The panel closes the front of a blade server around its drive cage (78 wide, top at z 50.4), admits cooling air and ties cage, left wall and floor together. From the chassis middle (x), bezel face (y) and underside (z), in mm: bezel screws at y 20, x/z −83.6/24, −83.6/45, 48.5/24, 48.5/35.6; a board 12 behind, held at 50/8 and 80/14; lamps 3 × 2.2 at x 47.7, z 17.1, 29.3, 42; a button flange 11.2 × 10.6 at 61.8/9.9; a USB socket 5.8 × 13.2 at 73.4/14.1; a service plug 24 × 6.4 at −62.5/9.6; M3 screws with flat heads 4.6 across, through the floor at x/y 50/27 and 65/27, the left wall at y 30, z 43, and down into a stay at 78/30.5; cage rivets on pads at z 52.4, ±25.5/49.5. The hood lies on the panel at z 51.4, with its top at z 53.4 and a notch 82.4 wide, back to y 61.2, round the rivet pads. A label card 40 wide slides out below the panel on the left, at z 1.2 to 2.7. A sprung hood latch hooks on at x −58, y 35; 100,000 a year.

At 100,000 a year a progressive die pays, so everything is bent from one piece of 1 mm galvanised steel. A top rail lies on the cage, and a perforated face hangs from it on each side.

Behind the cage's front the rail steps up 2 mm into a tongue that rests on the rivet pads. Its holes are countersunk, so the rivets end flush.

A flap at the left wall and a foot on the floor take the screws. Plain 1 mm sheet would give an M3 thread two turns, so raised collars make it 2 mm and four turns. The stay has its own thread, so there the rail has only a countersunk hole.

The left vents are 4.5 mm squares at about 6 mm pitch. That opens over half the area and leaves webs of 1.5 mm or more between them, and at least 1.15 mm beside the bezel screws' holes.

For the hood latch a barb 8 mm wide is lanced from the rail and bent down 45°, leaning forward, so that a pull on the latch draws it in.

The model, in CadQuery:

```python
"""Front panel. Top rail with a tongue over the cage, and a perforated face on each side of the cage."""

import math

import cadquery as cq

T = 1
HALF = 180.7 / 2
TOP = 53.4
INSIDE = HALF - T
FACE = 20
CLINCH_HOLE, M3_HOLE, SUNK_D = 4.2, 3.2, 4.6
HOOD_NOTCH = (41.2, 61.2)
RECESS = 1
PANEL_TOP, PANEL_END = TOP - RECESS - T, 37
BUTTON = (-58, 62)
BARB_Y, BARB_W, BARB_L, BARB_RISE = 35.7, 8, 2.6, 45
BEZEL_RIGHT = 84.2
VENT_PITCH = 6.1
LEFT_VENTS, RIGHT_VENTS, VENT_ROW = (-78.6, 42.6), (56.8, 44.1), 11  # middle of the first vent in the bezel's top row, from which the panel's openings are set
LAMP_X = 47.7
PIPE_T = 3
PIPE_H = 2.2
LAMP_Z = (17.1, 29.3, 42)
POWER, POWER_W, USB = (61.8, 9.9), 9.4, (73.4, 14.1)
BOSSES = ((-83.6, 45), (-83.6, 24), (48.5, 35.6), (48.5, 24))
SCOOP_X = -62.5
CARD_Z = (1.2, 2.7)
CAGE_T = 0.8
CAGE_IN = 38.2
CAGE_OUT = CAGE_IN + CAGE_T
RIVETS = ((-25.5, 49.5), (25.5, 49.5))
RIVET_HOLE = 4.1
RIVET_SUNK = 5.5
WALL_SCREW, FLOOR_SCREWS, COLLAR_H = (30, 43), ((50, 27), (65, 27)), 1
STAY_REACH = 73
STAY_TOP = (78, 30.5)
BOARD_Z = 4
BOARD_T = 2.4
DECK = BOARD_Z + BOARD_T
FRONT_BOARD_Y, FRONT_POSTS = 32, ((50, 8), (80, 14))


def level(z):
    return cq.Workplane("XY", origin=(0, 0, z))


def front(y):
    """Sketch in x and z; it faces the front."""
    return cq.Workplane("XZ", origin=(0, y, 0))


def side(x):
    """Sketch in y and z; it faces the right."""
    return cq.Workplane("YZ", origin=(x, 0, 0))


def outline(plane, corners, r=0):
    """A polygon with corners of radius r, or of their own third number. The first corner is sharp."""
    wire = plane.moveTo(*corners[0][:2])
    for before, c, after in zip(corners, corners[1:], corners[2:] + corners[:1]):
        corner = cq.Vector(*c[:2])
        radius = c[2] if len(c) > 2 else r
        if radius:
            back = (cq.Vector(*before[:2]) - corner).normalized()
            ahead = (cq.Vector(*after[:2]) - corner).normalized()
            reach = radius / math.tan(back.getAngle(ahead) / 2)
            start, stop = corner + back * reach, corner + ahead * reach
            wire = wire.lineTo(start.x, start.y).tangentArcPoint((stop.x, stop.y), relative=False)
        else:
            wire = wire.lineTo(corner.x, corner.y)
    return wire.close()


def fold(plane, path, t, length):
    """Sheet that is bent along a middle line, with an inside radius of one thickness."""
    ways = [(cq.Vector(*b) - cq.Vector(*a)).normalized() for a, b in zip(path, path[1:])]
    faces = {1: [], -1: []}
    for point, a, b in zip(path, ways[:1] + ways, ways + ways[-1:]):
        for s, corners in faces.items():
            corner = cq.Vector(*point) + (a + b).cross(cq.Vector(0, 0, s)) * (t / 2 / (1 + a.dot(b)))
            turn = s * a.cross(b).z
            corners.append((corner.x, corner.y, 2 * t if turn > 0 else t if turn < 0 else 0))
    return outline(plane, faces[1] + faces[-1][::-1]).extrude(length)


def collars(panel, plane, places, t):
    """Extruded collars, tapped M3, standing on a sheet's face."""
    panel = panel.union(plane.pushPoints(places).circle((3 + t) / 2).extrude(COLLAR_H))
    return panel.cut(plane.workplane(offset=-t).pushPoints(places).circle(3 / 2).extrude(t + COLLAR_H))


def windows(places, w, h, r):
    """Cutters for rounded openings in the face."""
    return front(FACE + T).pushPoints(places).rect(w, h).extrude(T).edges("|Y").fillet(r)


def holes(places, d):
    """Cutters for round holes in the face."""
    return front(FACE + T).pushPoints(places).circle(d / 2).extrude(T)


y, z, gap, rear = FACE + T / 2, PANEL_TOP - T / 2, CAGE_OUT + 1.2, PANEL_END
left, right, tongue, end = 2.5 * T - INSIDE, BEZEL_RIGHT - 0.2, HOOD_NOTCH[0] - 0.8, HOOD_NOTCH[1] - 1.2

panel = outline(
    level(PANEL_TOP),
    [(left, FACE + 2 * T, 0), (-gap, FACE + 2 * T, 0), (-gap, FACE + 3), (1.5 - gap, FACE + 3), (1.5 - gap, FACE),
     (gap - 1.5, FACE), (gap - 1.5, FACE + 3), (gap, FACE + 3), (gap, FACE + 2 * T, 0), (right, FACE + 2 * T, 0),
     (right, rear), (tongue, rear), (tongue, 41, 0), (-tongue, 41, 0), (-tongue, rear), (left, rear, 0)],
    0.5,
).extrude(-T)
panel = panel.union(fold(side(-tongue), [(40, z), (43, z), (45, TOP - T / 2), (end, TOP - T / 2)], T, 2 * tongue))
panel = panel.edges("|Z").edges(">Y").fillet(2)
panel = (
    panel
    .union(fold(side(left), [(y + 3, z), (y, z), (y, CARD_Z[1] + 0.3)], T, -gap - left))
    .union(fold(side(gap), [(y + 3, z), (y, z), (y, 3 * T)], T, right - gap))
    .union(fold(side(gap), [(y, 4), (y, 1.5 * T), (FRONT_BOARD_Y - 0.5, 1.5 * T)], T, STAY_REACH - 1 - gap))
    .union(fold(front(rear), [(left + 1, z), (T / 2 - INSIDE, z), (T / 2 - INSIDE, WALL_SCREW[1] - 5)], T, rear - FACE - 4))
)

panel = panel.cut(level(TOP).center(0, 52 + 25.4).circle(50.8 / 2).extrude(-T))  # finger notch
panel = panel.copyWorkplane(level(TOP)).pushPoints(RIVETS).cskHole(RIVET_HOLE, RIVET_SUNK, 90, depth=T)
panel = panel.copyWorkplane(level(PANEL_TOP)).pushPoints([STAY_TOP]).cskHole(M3_HOLE, SUNK_D, 90, depth=T)

panel = panel.cut(level(PANEL_TOP).center(BUTTON[0], BARB_Y - BARB_L / 2).rect(BARB_W, BARB_L).extrude(-T))
barb = (  # lanced barb for the hood latch
    cq.Workplane("XY")
    .box(BARB_W, BARB_L, T)
    .translate((0, -BARB_L / 2, 0))
    .rotate((0, 0, 0), (1, 0, 0), BARB_RISE)
    .translate((BUTTON[0], BARB_Y, z))
)
panel = panel.union(barb)

panel = collars(panel, side(T - INSIDE), [WALL_SCREW], T)
panel = collars(panel, level(2 * T), FLOOR_SCREWS, T)

left_vents = [(LEFT_VENTS[0] + i * VENT_PITCH, LEFT_VENTS[1] + 2 - j * 6) for i in range(6) for j in range(5)]
right_vents = [(RIGHT_VENTS[0] + i * VENT_PITCH, RIGHT_VENTS[1] - 0.5 - j * VENT_ROW) for i in range(4) for j in range(2)]
for cutter in (
    windows(left_vents, 4.5, 4.5, 0.5),
    windows(right_vents, 4.2, 6.8, 0.5),
    windows([(RIGHT_VENTS[0] + 4 * VENT_PITCH - 0.3, RIGHT_VENTS[1] - VENT_ROW - 0.5)], 3.6, 6.8, 0.5),
    windows([(RIGHT_VENTS[0] + i * VENT_PITCH, 25) for i in range(4)], 4.2, 4.2, 0.5),
    windows([(LAMP_X, h) for h in LAMP_Z], PIPE_T + 0.4, PIPE_H + 0.4, 0.2),
    windows([POWER], POWER_W + 2.2, POWER_W + 1.6, 0.5),
    windows([USB], 6.2, 13.6, 0.5),
    windows([(SCOOP_X, DECK + 3.2)], 25, 7, 0.5),
    holes(BOSSES, M3_HOLE),
    holes(FRONT_POSTS, CLINCH_HOLE),
):
    panel = panel.cut(cutter)

result = panel
```
